This frame of an air gripper (1,000 a year, 8 bar) houses a driver sliding ±5.4 mm along Y; from its centre and the guide seat, Z = 0, it is 32.6 mm wide to Z -18.2 and 29 mm to -28.95, with 42 x 6 mm ears (45-degree roots) to -9.6, a 6.96 mm roller on each ear at X ±18 from Z -0.55 up, and runners to -3 at X ±12.9 to 16.3, reaching Y ±23.4. Two pistons seat inside at Y ±21, each pressing with 509 N, with an M5 port at Z -13.5, M3 screws 9.5 mm above and below it, and 2.94 mm pilots from above at X ±5, Z -5; M4 stop screws sit at X 12 (+Y) and -12 (-Y), Z -23.3. Guides need M4 threads at (±20, ±21) and 3 mm dowels at (±10, ±23.5), the customer's plate M4 screws from below at (±23.75, ±21) and 4 mm dowels at (±23.75, ±15), and 5 mm T-slot switches lie along Y beside the driver.

Switches along Y and a flange for the plate suggest one constant section, so I extrude 6061-T6, saw it to 52 mm and mill the rest. Hard anodising gives the driver a running surface.

The side walls are 5 mm thick, enough for the M5 and M4 threads. The pocket is stepped. Its upper track is 32.7 mm wide, for 0.1 mm of play, and ends 18.5 mm down. Below that it narrows to 29.4 mm, leaving 0.9 mm behind each switch slot; the full width would break into the slots. Bays of 43.6 x 21.6 mm clear the moving ears and the rollers, which reach further out, to X ±21.48, and leave 0.32 mm at each end; corner notches clear the runners.

Open-topped slots, 3 mm wide, let the piston pilots slide down and rest at the right height. The 40 mm waist makes room for nuts on the plate screws and stops them turning. The wider shoulders above carry the guide screws.

The model, in CadQuery:

```python
"""Body."""

import math
import cadquery as cq

M3, M4, M5 = 3, 4, 5
PITCH = {M3: 0.5, M4: 0.7, M5: 0.8}
M3_CLEAR, M4_CLEAR = 3.4, 4.3
COUNTERSINK_D = 6.3
PIN_D = 3
PIN_SEAT_D = 2.98
REAM_STOCK = 0.2
EDGE = 0.3  # chamfer on edges and lead-ins
DRILL_POINT = 140
BODY_W, BODY_H = 52, 31.5
SHOULDER_L, SHOULDER_H, SHOULDER_R = 48.5, 9.3, 2
WAIST_L, PROFILE_R = 40, 0.3
FLANGE_L, FLANGE_T, FLANGE_CORNER = 54, 4, 4
RELIEF_W, RELIEF_DEPTH = 16, 0.4
MOUNT_X, MOUNT_SCREW_Y, MOUNT_DOWEL_Y, MOUNT_DOWEL_D = 23.75, 21, 15, 4
SENSOR_Z, SENSOR_W, SENSOR_DEPTH, SENSOR_MOUTH, SENSOR_LIP = -22.8, 6.5, 4.4, 5.2, 1.2  # T-slot for cylinder switches 5 wide
AXIS_Z = -13.5  # M5 air ports and pistons
PISTON_SCREW_PITCH, PISTON_SCREW_SUNK = 19, 0.6
ADJUSTER_X = 12
ADJUSTER_Z = -23.3
WALL = 5
POCKET_L, POCKET_DEPTH, POCKET_R = 29.4, 29, 3.1  # its floor carries the driver cylinder
TRACK_L, TRACK_DEPTH = 32.7, 18.5  # its flanks guide the driver cylinder
NOTCH_W, NOTCH_L, NOTCH_R = 4.2, 2.8, 0.6  # at the track's corners, for the runners
BAY_L, BAY_W, BAY_DEPTH, BAY_R = 43.6, 21.6, 9.9, 6.5  # for the ears and rollers
PILOT_W = 3
PILOT_X = 5
PILOT_Z = -5
PILOT_PLAY = 0.06
GUIDE_THREAD_DEPTH, GUIDE_DRILL_DEPTH = 7.8, 9.2
DOWEL_DEPTH, DOWEL_DRILL_DEPTH = 5.5, 6.5
POCKET_W = BODY_W - 2 * WALL
PILOT_D = PILOT_W - PILOT_PLAY
PILOT_SLOT_DEPTH = PILOT_D / 2 - PILOT_Z
GUIDE_SCREW_X = 20
GUIDE_SCREW_Y = 21
DOWEL_X = 10
DOWEL_Y = 23.5


def mirrored(half):
    """A closed outline from its half on the positive side of the first coordinate."""
    return half + [(-u, v) for u, v in reversed(half)]


def drilled(d, depth, finished_d, finished_depth, mouth=0):
    """The room of a blind hole from z = 0 down: drill point, thread or reamed length, chamfered mouth."""
    top = finished_d / 2
    point = d / 2 / math.tan(math.radians(DRILL_POINT / 2))
    rim = [(top + mouth, 0), (top, -mouth)] if mouth else [(top, 0)]
    return (
        cq.Workplane("XZ")
        .polyline([(0, 0), *rim, (top, -finished_depth), (d / 2, -finished_depth), (d / 2, -depth), (0, -depth - point)])
        .close()
        .revolve(360, (0, 0, 0), (0, 1, 0))
    )


def body_profile():
    """The extruded section."""
    waist, shoulder, flange = WAIST_L / 2, SHOULDER_L / 2, FLANGE_L / 2
    lip, floor = waist - SENSOR_LIP, waist - SENSOR_DEPTH
    slot = [(waist, SENSOR_MOUTH / 2), (lip, SENSOR_MOUTH / 2), (lip, SENSOR_W / 2), (floor, SENSOR_W / 2)]
    outline = mirrored([
        (RELIEF_W / 2 - RELIEF_DEPTH, RELIEF_DEPTH - BODY_H), (RELIEF_W / 2, -BODY_H),
        (flange, -BODY_H), (flange, FLANGE_T - BODY_H), (waist, FLANGE_T - BODY_H),
        *[(x, SENSOR_Z - z) for x, z in slot], *[(x, SENSOR_Z + z) for x, z in reversed(slot)],
        (waist, waist - shoulder - SHOULDER_H), (shoulder, -SHOULDER_H), (shoulder, 0)])

    def between(low, high):
        return cq.selectors.BoxSelector((-FLANGE_L, low, -1), (FLANGE_L, high, 1))

    return (
        cq.Sketch()
        .polygon(outline + outline[:1])
        .vertices(between(-SHOULDER_H - 0.1, -SHOULDER_H + 0.1))
        .fillet(SHOULDER_R)
        .reset()
        .vertices(between(FLANGE_T - BODY_H - 0.1, AXIS_Z + 0.5))
        .fillet(PROFILE_R)
        .reset()
    )


def bay_corners():
    """The bays seen from above; their ends run into the track at 45 degrees."""
    run = (BAY_L - POCKET_L) / 2 + 1
    x, y = BAY_L / 2, BAY_W / 2
    return mirrored([(x - run, -y - run), (x, -y), (x, y), (x - run, y + run)])


screw_hole = drilled(M4 - PITCH[M4], GUIDE_DRILL_DEPTH, M4, GUIDE_THREAD_DEPTH)
dowel_hole = drilled(PIN_D - REAM_STOCK, DOWEL_DRILL_DEPTH, PIN_SEAT_D, DOWEL_DEPTH, EDGE)
body = cq.Workplane("XZ").placeSketch(body_profile()).extrude(BODY_W / 2, both=True)

# Flange: cut corners, screw holes and dowel holes
body = body.cut(
    cq.Workplane("XY", origin=(0, 0, -BODY_H))
    .rarray(FLANGE_L, BODY_W, 2, 2)
    .polygon(4, 2 * FLANGE_CORNER)
    .rarray(2 * MOUNT_X, 2 * MOUNT_SCREW_Y, 2, 2)
    .circle(M4_CLEAR / 2)
    .rarray(2 * MOUNT_X, 2 * MOUNT_DOWEL_Y, 2, 2)
    .circle(MOUNT_DOWEL_D / 2)
    .extrude(FLANGE_T)
)

# Pocket, track and bays of the driver cylinder
pocket = cq.Workplane("XY").rect(POCKET_L, POCKET_W).extrude(-POCKET_DEPTH).edges("|Z").fillet(POCKET_R)
notch_x = (TRACK_L - NOTCH_W) / 2
track = (
    cq.Workplane("XY")
    .rect(TRACK_L, POCKET_W)
    .extrude(-TRACK_DEPTH)
    .pushPoints([(-notch_x, 0), (notch_x, 0)])
    .slot2D(POCKET_W + 2 * NOTCH_L, NOTCH_W, 90)
    .extrude(-TRACK_DEPTH)
    .edges("|Z")
    .filter(lambda e: abs(e.Center().y) < POCKET_W / 2 + 0.1)
    .fillet(NOTCH_R)
)
bays = (
    cq.Workplane("XY")
    .polyline(bay_corners())
    .close()
    .extrude(-BAY_DEPTH)
    .edges("|Z and (>X or <X)")
    .fillet(BAY_R)
)
body = body.cut(pocket).cut(track).cut(bays)

# Slots in which the pistons' pilots slide down and come to rest
body = body.cut(
    cq.Workplane("XY")
    .rarray(2 * PILOT_X, POCKET_W, 2, 2)
    .slot2D(2 * PILOT_W, PILOT_W, 90)
    .extrude(-PILOT_SLOT_DEPTH)
)
body = body.newObject(body.faces(">Z").val().innerWires()[0].Edges()).chamfer(EDGE)

# Guide screws and dowels
body = body.cut(
    cq.Workplane("XY")
    .rarray(2 * GUIDE_SCREW_X, 2 * GUIDE_SCREW_Y, 2, 2)
    .eachpoint(lambda loc: screw_hole.val().moved(loc))
)
body = body.cut(
    cq.Workplane("XY")
    .rarray(2 * DOWEL_X, 2 * DOWEL_Y, 2, 2)
    .eachpoint(lambda loc: dowel_hole.val().moved(loc))
)

# Each side wall: M5 air port, two piston screws, stroke adjuster
piston_screws = [(0, AXIS_Z - PISTON_SCREW_PITCH / 2), (0, AXIS_Z + PISTON_SCREW_PITCH / 2)]
for side in (1, -1):
    wall = cq.Workplane(cq.Plane((0, side * BODY_W / 2, 0), (-side, 0, 0), (0, side, 0)))
    body = (
        body.copyWorkplane(wall)
        .pushPoints([(0, AXIS_Z)])
        .circle(M5 / 2)
        .pushPoints([(-ADJUSTER_X, ADJUSTER_Z)])
        .circle(M4 / 2)
        .cutBlind(-WALL - POCKET_R / 2)
        .pushPoints(piston_screws)
        .circle(COUNTERSINK_D / 2)
        .cutBlind(-PISTON_SCREW_SUNK)
        .copyWorkplane(wall.workplane(offset=-PISTON_SCREW_SUNK))
        .pushPoints(piston_screws)
        .cskHole(M3_CLEAR, COUNTERSINK_D, 90, depth=WALL)
    )

result = body
```
